- Ends a front leg of a 182 g drone and meets the floor.
- The leg's end face lies 3 mm above the floor. It is a tapered outline with rounded corners: 4.7 mm long, 6.0 wide at one end and 4.8 at the other.
- The leg is hollow there. Its socket follows the outline 1.0 mm further in and is about 25 mm deep.
- Hard landings push up with 5 N. The foot also scrapes sideways over tables and paving.
- It must not mark furniture or drop off in the parcel.
- Two on each aircraft, 120,000 a year.

A soft, grippy end that survives scraping calls for rubber, and NBR can be moulded in one small piece with its own plug. Common black NBR can streak a table with its carbon black and stain lacquer with its plasticiser, so it must be ordered in a non-marking grade.

The visible part fills the 3 mm between leg and floor. Its outline is the leg's, drawn in by 0.1 mm so that no lip catches, and the lower edge is rounded by 0.4 mm. On roughly 15 mm² of flat sole, 5 N makes only 0.3 MPa.

A stem 3 mm long goes up into the socket with 0.1 mm of room all round for glue. It has the same tapered outline, so the foot can't turn. The wrong way round, the stem is only about 0.2 mm a side too wide for the socket's narrow end, and soft rubber can be forced past that. The sole then juts out almost 0.5 mm a side beyond the leg's narrow end, so look for this before the glue sets. The mould parts at the shoulder between stem and sole, where the line is hidden.

The model, in CadQuery:

```python
"""Foot."""

import math
import cadquery as cq

WALL = 1.1
DRAFT = 1.0
LEG_END = [(7.4, 3.0), (12.1, 2.4)]
LEG_CORNER = 0.6
FOOT_H, FOOT_STEM = 3, 3


def slope(angle):
    return math.tan(math.radians(angle))


def about_x(half):
    return [*half, *((x, -y) for x, y in reversed(half))]


def outline(z, inset):
    """The rounded outline of the leg's end at height z, with its sides moved in by inset."""
    r = max(LEG_CORNER - inset, 0.15)
    return (
        cq.Workplane("XY", origin=(0, 0, z))
        .polyline(about_x(LEG_END))
        .close()
        .offset2D(-(inset + r))
        .offset2D(r, "arc")
    )


# The foot narrows downwards by the draft
bottom = outline(0, 0.1 + FOOT_H * slope(DRAFT)).val()
top = outline(FOOT_H, 0.1).val()
foot = cq.Workplane(obj=cq.Solid.makeLoft([bottom, top], True))
foot = foot.faces("<Z").edges().fillet(0.4)

stem = outline(FOOT_H, WALL).extrude(FOOT_STEM)

result = foot.union(stem)
```
